An air-driven fan bends the elbow of our lifting suit. Bladders push its two end plates apart, and you are designing that end plate. Twelve a year.

Measure r from the fan's pin and w from the inner face of the first lever. The plate spans two 5 mm levers whose faces are 87 mm apart. Only one of them holds the plate against turning; the other swings freely on the pin. Each lever has a slot 50.4 × 6.4 mm centred at r = 80, and 3.4 mm holes at r = 38 and 122.

The bladder bears on one face from r = 30 outward, between w = 0.5 and 80.5. Air enters through an M5 fitting with a 4 mm stud at r = 100, w = 40.5. Two 2 mm cords pass at r = 138, w = 6.5 and 74.5. Stay clear of the first 20 mm of radius, where thin hinged plates curl round the pin.

Full pressure is 60 kPa, about 550 N, giving 48 N m about the pin.

Pressure acts on one face only, so this plate must be stiff by itself. I use 6 mm 7075-T6, laser-cut, which also fills the levers' slots with 0.4 mm of play. As a beam over 87 mm, 550 N × 87/8 = 6 N m on a section 122 mm wide gives only about 8 MPa.

The bladder's push has to reach the levers at both ends. A tenon 50 mm wide and 4.5 mm long stands out at each end and bears in the slot, so the load does not hang on small screws alone. The free lever takes no torque, so all 48 N m leaves through the tenon at the other end. Even if the whole of it twisted that 50 × 6 mm section, 48 N m / (0.31 × 50 × 6² mm³) gives about 86 MPa, and 7075-T6 yields in shear only near 290 MPa. Two M3 holes, 9 mm deep in each end edge, hold the levers on.

The plate runs from r = 24, clear of the curled roots, to r = 146. The M5 port is tapped right through, and 6 mm gives the 4 mm stud its full thread. It takes an inlet or a blanking plug, so one drawing serves both ends of the fan. The cord holes are 3.2 mm.

The part in CadQuery (millimetres):

```python
"""Elbow vane."""

import cadquery as cq

PLAY = 0.5
CHEEK_T = 10
VANE_T = 6
LEVER_T = 5
FAN_ROOT = 24
FAN_TIP = 144
PORT_R = 100
CORD_R = 138
CORD_IN = 6
ROW_W = 80
TENON = (55, 105)
VANE_SCREWS = (38, 122)
FANS = {"knee": (5, 2, CHEEK_T + 2 * PLAY), "hip": (5, 2, PLAY), "elbow": (6, 1, PLAY)}  # gaps, rows, room beside the leaves
LEVER_STEP = {"knee": LEVER_T + 1, "hip": LEVER_T + 2, "elbow": LEVER_T + 1}
VANE_L = {kind: room + rows * ROW_W + PLAY + LEVER_STEP[kind] for kind, (gaps, rows, room) in FANS.items()}


def panel(x0, y0, x1, y1, r):
    """A plate between two corners, rounded by r."""
    return (
        cq.Workplane("XY", origin=(x0, y0, 0))
        .box(x1 - x0, y1 - y0, VANE_T, centered=False)
        .edges("|Z")
        .fillet(r)
    )


def row_middles(rows):
    return [(k + 0.5) * ROW_W for k in range(rows)]


def cord_places(rows):
    return [CORD_IN, rows * ROW_W - CORD_IN]


kind = "elbow"
shift = PLAY

rows, length = FANS[kind][1], VANE_L[kind]
piece = (
    panel(FAN_ROOT, 0, FAN_TIP + 2, length, 3)
    .union(panel(TENON[0], 0.5 - LEVER_T, TENON[1], length + LEVER_T - 0.5, 1))
    .faces(">Z")
    .workplane(origin=(0, 0, VANE_T))
    .pushPoints([(PORT_R, shift + y) for y in row_middles(rows)])
    .hole(5)
    .faces(">Z")
    .workplane(origin=(0, 0, VANE_T))
    .pushPoints([(CORD_R, shift + y) for y in cord_places(rows)])
    .hole(3.2)
)

screws = [(x, 0) for x in VANE_SCREWS]
for y, depth in ((0, -9), (length, 9)):
    piece = piece.cut(
        cq.Workplane("XZ", origin=(0, y, VANE_T / 2)).pushPoints(screws).circle(3 / 2).extrude(depth)
    )

result = piece
```
